In a battery pack the current returns to the first cell through a thermal fuse that lies along that cell. This part joins the fuse's lead to the cell's minus end. Datum: the cell's axis at its minus end face.

- Cell: 18.4 mm diameter, flat end.
- Fuse lead: 1 mm diameter, parallel to the cell, 11.2 mm from its axis and 37 degrees above the horizontal. It sticks out 1.2 mm past the end face.
- Housing roof: 10.4 mm above the axis.
- The next live strip starts 16 mm to the same side as the lead.
- Current: 11.1 A for two minutes, with under 30 C of rise.
- The fuse opens for good at 94 C, so the joint must put little heat into it.
- 20,000 a year.

A flat tongue from the cell's centre toward the lead is the shortest path. I cut it from nickel-plated copper, 0.3 mm thick and 8 mm wide. The 2.4 mm2 warms about 13 C in two minutes at 11.1 A.

The lead passes through a 1.1 mm hole and is laser welded there. A soldering iron would warm the lead long enough to trip the fuse.

The tongue points 37 degrees upward, so its end comes near the roof. At full width a square corner would reach 11.1 mm above the axis and strike it. I taper the last 4 mm down to 4 mm, which keeps the tip about 1 mm clear and leaves 1.4 mm of metal beyond the hole. One stroke of a compound die cuts outline and hole.

The part in CadQuery (millimetres):

```python
"""Minus link. The cell's end face is z = 0 and its axis the origin; x points at the fuse's lead, which lies 37 degrees above the horizontal in the pack."""

import cadquery as cq

PLAY = 0.1
CELL_D = 18.4
FUSE_D = 4
LEAD_D = 1
FUSE_R, LEAD_HOLE = (CELL_D + FUSE_D) / 2, LEAD_D + PLAY
STRIP_T = 0.3
STRIP_W = 8
HALF = STRIP_W / 2
MINUS_LINK = [(-HALF, -HALF), (FUSE_R - 2, -HALF), (FUSE_R + 2, -2), (FUSE_R + 2, 2), (FUSE_R - 2, HALF), (-HALF, HALF)]

result = (
    cq.Workplane("XY")
    .polyline(MINUS_LINK)
    .close()
    .extrude(STRIP_T)
    .edges("|Z and (not >X)")
    .fillet(2)
    .edges("|Z and >X")
    .fillet(1.5)
    .faces(">Z")
    .workplane(origin=(FUSE_R, 0, 0))
    .hole(LEAD_HOLE)
)
```
